This shaft takes a sewer crawler's drive from an electric clutch to a bevel pinion, at 100 rpm and up to 7.5 N m. From the rear face of its housing, two 10 × 22 × 6 bearings sit at the two ends of the 24 mm forward of the face; the clutch's armature, with a 10 mm D-shaped bore whose flat is 1 mm deep, must sit from 26 to 37 forward; the pinion, bore 10 with a 3 mm keyway and 14.5 long, begins 1 mm aft. The teeth push sideways with 670 N, 11.6 aft of the face, in a dry, greased room. Each crawler has two, so 400 a year.

Everything on this shaft has a 10 mm bore, so it stays 10 mm throughout, with one 13 mm collar 1 mm wide. The collar stops the rear bearing on one side and the pinion on the other. A circlip in front of the bearings and one behind the pinion hold the rest.

The weakest place is where the keyseat begins, 1.25 mm aft of the face. Counting only the 8.2 mm core left under the key, 670 N × 10.4 mm gives about 130 MPa in bending. 42CrMo4 bears that easily, with the torque on top.

The keyseat runs out through the shaft's end, so the pinion slides on over its key from there. At the other end a flat 1 mm deep drives the armature. It stops exactly 26 mm from the face, and its end is the shoulder that sets the armature's place. The shaft is turned, then the flat and keyseat are milled.

The part in build123d (millimetres):

```python
"""Pinion shaft. z points aft from the clutch housing's rear face. The armature's hub stops against the end of the flat."""

from build123d import *

X = Vector(1, 0, 0)
Z = Vector(0, 0, 1)
CUT = Mode.SUBTRACT
KEYWAY = {10: (3, 1.8, 1.4), 12: (4, 2.5, 1.8), 15: (5, 3, 2.3)}  # DIN 6885 by shaft: width, depth in the shaft, depth in the hub
CLIP_GROOVE = {10: 9.6, 15: 14.3, 16: 15.2}  # DIN 471, for rings 1 thick
CLIP_GROOVE_W = 1.1
LEAD_IN = 0.4
COLLAR_T = 1
MOTOR_Y = 40
MOTOR_SHAFT = 10
PLATE_T = 6
UNIT_REAR = 103
CLUTCH_FACE = 20
CLUTCH_L = 31
CLUTCH_Y = MOTOR_Y + PLATE_T
SHAFT_FLAT = 1
PINION_SPAN, PINION_L, PINION_KEY_L = 24, 14.5, 14


def at(point, normal=Z, along=None):
    """A place whose z points out of the face."""
    return Plane(origin=point, z_dir=normal, x_dir=along).location


def outline(points, plane=Plane.XY, radius=0):
    with BuildSketch(plane) as sketch:
        with BuildLine():
            Polyline(*points, close=True)
        make_face()
        if radius:
            fillet(sketch.vertices(), radius)
    return sketch.sketch


def turn(*profile, mode=Mode.ADD):
    """Revolves a profile of (diameter, z) about z."""
    revolve(outline([(d / 2, z) for d, z in profile], Plane.XZ), Axis.Z, mode=mode)


def pocket(sketch, places, depth):
    for place in places:
        extrude(sketch.moved(place), amount=depth, dir=-Plane(place).z_dir, mode=CUT)


def keyseat(d, z, length):
    w, depth, _ = KEYWAY[d]
    with BuildSketch() as slot:
        SlotOverall(length, w)
    pocket(slot.sketch, [at((d / 2, 0, z), X, Z)], depth)


def clip_groove(d, z0):
    return [(d, z0), (CLIP_GROOVE[d], z0), (CLIP_GROOVE[d], z0 + CLIP_GROOVE_W), (d, z0 + CLIP_GROOVE_W)]


PINION_CLIP, PINION_KEY_AT = COLLAR_T + PINION_L, COLLAR_T + PINION_L / 2

start, end, d, c = CLUTCH_Y + CLUTCH_FACE + 0.5 - UNIT_REAR, PINION_CLIP + 2.5, MOTOR_SHAFT, LEAD_IN
run_out = end - PINION_KEY_AT - PINION_KEY_L / 2 + KEYWAY[d][0]
with BuildPart() as shaft:
    turn((0, start), (d - 2 * c, start), (d, start + c), *clip_groove(d, -PINION_SPAN - CLIP_GROOVE_W), (d, 0), (13, 0), (13, COLLAR_T), (d, COLLAR_T),
         *clip_groove(d, PINION_CLIP), (d, end - c), (d - 2 * c, end), (0, end))
    with Locations((d / 2 - SHAFT_FLAT, 0, start)):
        Box(SHAFT_FLAT, d, CLUTCH_L - CLUTCH_FACE - 0.5, align=(Align.MIN, Align.CENTER, Align.MIN), mode=CUT)
    keyseat(d, PINION_KEY_AT + run_out / 2, PINION_KEY_L + run_out)

result = shaft.part
```
